Outer phalanx of a robot finger. It has no motor: a link curls it as the knuckle bends. Datum: the middle joint's axis, x along it, z to the fingertip, y to the back of the hand.

- The inner phalanx holds it in a fork, open from x -7.7 to 7.2 and 8.5 mm deep below the axis. The fork's ends have a 7.5 mm radius. A fixed 2 mm pin is the axle.
- A steel link, 1.2 mm thick, runs inside the fork at x 5.7 to 6.9. Its 2 mm pin stands in this part at y -4.7, z 2.9, and pulls with up to 65 N.
- It turns by about 90 degrees in the fork.
- A 9 x 16 x 1.5 mm rubber pad sits on the -y face.
- The finger should end about 45 mm from the axis.
- 40 a year.

Link and tongue share one fork, so the widths settle the root. The tongue runs from x -7.5 to 5.5: 0.2 mm of play on the free side and 0.2 mm to the link. Its 7.3 mm radius clears the fork's floor by 1.2 mm. The fingertip proper starts at z 8.6, beyond the fork's rounded ends, so the joint can fold.

The axle hole is 2.2 mm, to turn on the fixed pin. The link's pin hole is 1.95 mm, to grip. It is 8.5 mm deep, for a 2 x 10 mm pin, so 65 N presses with 65 / (2 x 8.5) = 3.8 MPa on average. But the link's middle lies 0.8 mm outside the hole, and the pin tilts: at the mouth it presses with 3.8 x (1 + 6 x (0.8 + 4.25) / 8.5) = 17 MPa. Sintered PA12 breaks at about 48 MPa, and should see no more than half of that, 24 MPa, grip after grip. A 2 x 6 mm pin in a hole 4.5 mm deep would press with 36.5 MPa at the mouth, half as much again as that.

The tip tapers to its end at 44 mm. A flat on its inner face, 16.4 mm long and 1.3 mm deep, lets the pad stand 0.2 mm proud.

Forty rounded pieces a year do not pay for a mould. They are sintered in PA12, with the pin holes reamed in a jig, and painted.

CAD program (CadQuery, mm):

```python
"""Distal."""

import math
import cadquery as cq

PIN_GRIP = 0.05
DISTAL = 44
FINGER_HALF = 9
FORK_HALF = 6.7
GEARBOX_HALF = 5
LINK_B = (5.5, -58)
LINK_PLATE_T, FINGER_SHIFT = 1.5, 1  # the plate that carries the link's fixed pin; to make room for it, each finger's motor lies beside its middle
TIP_PAD = (9, 16, 1.5)


def polar(r, angle):
    return r * math.cos(math.radians(angle)), r * math.sin(math.radians(angle))


def bulge(t, n):
    return math.copysign(abs(t) ** (2 / n), t) if abs(t) > 1e-9 else 0


def oval(z, half_u, v0, v1, n):
    """A section between an ellipse (n = 2) and a rectangle, for a loft."""
    points = [
        cq.Vector(half_u * bulge(u, n), (v0 + v1) / 2 + (v1 - v0) / 2 * bulge(v, n), z)
        for u, v in (polar(1, 15 * k - 97.5) for k in range(24))
    ]
    return cq.Wire.assembleEdges([cq.Edge.makeSpline(points, periodic=True, parameters=list(range(25)))])


PIN_B = polar(*LINK_B)[::-1]
LINK_X = GEARBOX_HALF + LINK_PLATE_T + 0.2


def finger_tip(root, length):
    """A rounded tip with a flat inner face, which carries the pad."""
    rows = ((root, 8.6, 7.5), (0.55 * length, 8.2, 6.6), (0.8 * length, 7.2, 4.5), (0.94 * length, 5.4, 1.2), (length, 2.8, -2.2))
    tip = cq.Solid.makeLoft([oval(z, half, -7.5 if z < 0.9 * length else -5 - half / 3, back, 3) for z, half, back in rows])
    pad_seat = (
        cq.Workplane("XZ")
        .workplane(offset=6.2)
        .center(0, 0.68 * length)
        .rect(30, TIP_PAD[1] + 0.4)
        .extrude(12 - 6.2)
    )
    return cq.Workplane(obj=tip).cut(pad_seat)


side = LINK_X - 0.2 - FINGER_SHIFT
inner = 0.2 - FORK_HALF - FINGER_SHIFT

# the knuckle: a round about the joint, with flanks that run tangentially to the tip's root
knuckle_r = 7.3
touch = math.degrees(math.atan2(10, 6) - math.acos(knuckle_r / math.hypot(6, 10)))
ty, tz = polar(knuckle_r, touch)
knuckle = (
    cq.Workplane("YZ")
    .workplane(offset=inner)
    .moveTo(ty, tz)
    .lineTo(6, 10)
    .lineTo(-6, 10)
    .lineTo(-ty, tz)
    .threePointArc((0, -knuckle_r), (ty, tz))
    .close()
    .extrude(side - inner)
)

joint_hole = cq.Workplane("YZ", origin=(FINGER_HALF, 0, 0)).circle(2.2 / 2).extrude(-2 * FINGER_HALF)
link_hole = cq.Workplane("YZ", origin=(side, *PIN_B)).circle((2 - PIN_GRIP) / 2).extrude(-8.5)  # deep, as the link's pull tilts its pin

phalanx = finger_tip(8.6, DISTAL).union(knuckle).cut(joint_hole).cut(link_hole)

result = phalanx
```
